- Carries a printed cart wheel and brings it the motor's torque: 0.4 N m at stall.
- Datum: wheel axis z, outward; y up.
- Bearings 12 x 24 x 6 lie at z = 26 to 32 and 37.5 to 43.5. Their inner rings are 15.8 mm across; the hub must keep them from moving apart.
- Their housing, 32 mm across, ends at z = 43.5 and stands still.
- Coupling half: 6 mm bore, from z = 17.2 to 23.2, with an M3 set screw on +y at z = 20.2. Past it, a 7 mm bore is free inward.
- The wheel sits on a face at z = 50. It has a centre recess 22.3 mm wide and 2.4 mm deep, and six M4 screws on a 48 mm circle, reaching in to z = 44.6.
- A knock of 200 N acts across the axis at z = 44.
- 40 a year, indoors.

If axle and flange were two pieces, their joint would add run-out and could work loose. One turning of 6061 avoids both.

The 12 mm journal carries both bearings. The load lies 3.5 mm outside the outer one, so bending is 200 × 3.5 / 170 = 4 MPa. A 15 mm shoulder at z = 43.5 touches only the inner ring and holds the flange 1 mm off the housing. A circlip groove, 11.5 mm across, ends at z = 26 and closes the other side.

Inside the bearings the axle steps down to a 5.98 mm stub with a flat 0.5 mm deep for the set screw. Stall torque gives about 10 MPa there, taken on the full round.

The flange is 58 mm across and 5.5 mm thick, so the M4 screws find full thread and don't come out behind. A 22 mm pilot, 2 mm high, centres the wheel, and the screws only clamp.

CAD program (CadQuery, mm):

```python
"""Hub. Hub and axle in one: the stub for the coupling, the journal of both bearings, and the wheel's flange."""

import math
import cadquery as cq

WHEEL_PCD = 48
BARREL_OUT = 43.5
SHAFT_FLAT = 0.5
COUPLING_IN = 5.2
COUPLING_L = 18
BEARING_BORE = 12
BEARING_W = 6
BEARINGS_AT = (26, BARREL_OUT - BEARING_W)
AXLE_GROOVE_D = 11.5
AXLE_GROOVE_W = 1.1
STUB_D, STUB_PLAY, STUB_IN, JOURNAL_IN, SHOULDER_D = 6, 0.02, 16.4, 23.7, 15  # the hub's axle
HUB_D, HUB_PILOT, HUB_IN, HUB_FACE, HUB_OUT = 58, 22, 44.5, 50, 52
LEAD_IN = 0.5


def polar(diameter, angles):
    return [(diameter / 2 * math.cos(math.radians(a)), diameter / 2 * math.sin(math.radians(a))) for a in angles]


WHEEL_HOLES = polar(WHEEL_PCD, range(0, 360, 60))


def half_section(points):
    """A turned outline of (radius, z) corners, ready to revolve about z."""
    return cq.Workplane("XZ").polyline(points).close()


c, stub, journal = LEAD_IN, (STUB_D - STUB_PLAY) / 2, BEARING_BORE / 2
hub = half_section([
    (0, STUB_IN), (stub - c, STUB_IN), (stub, STUB_IN + c), (stub, JOURNAL_IN), (journal - c / 2, JOURNAL_IN), (journal, JOURNAL_IN + c / 2),
    (journal, BEARINGS_AT[0] - AXLE_GROOVE_W), (AXLE_GROOVE_D / 2, BEARINGS_AT[0] - AXLE_GROOVE_W), (AXLE_GROOVE_D / 2, BEARINGS_AT[0]), (journal, BEARINGS_AT[0]),
    (journal, BARREL_OUT), (SHOULDER_D / 2, BARREL_OUT), (SHOULDER_D / 2, HUB_IN), (HUB_D / 2, HUB_IN), (HUB_D / 2, HUB_FACE - c),
    (HUB_D / 2 - c, HUB_FACE), (HUB_PILOT / 2, HUB_FACE), (HUB_PILOT / 2, HUB_OUT - c), (HUB_PILOT / 2 - c, HUB_OUT), (0, HUB_OUT),
]).revolve(360, (0, 0), (0, 1))
hub = hub.cut(
    cq.Workplane("XY")
    .box(STUB_D, STUB_D, COUPLING_L, centered=(True, False, False))
    .translate((0, STUB_D / 2 - SHAFT_FLAT, COUPLING_IN))
)
hub = hub.cut(cq.Workplane("XY").pushPoints(WHEEL_HOLES).circle(2).extrude(HUB_OUT))

result = hub
```
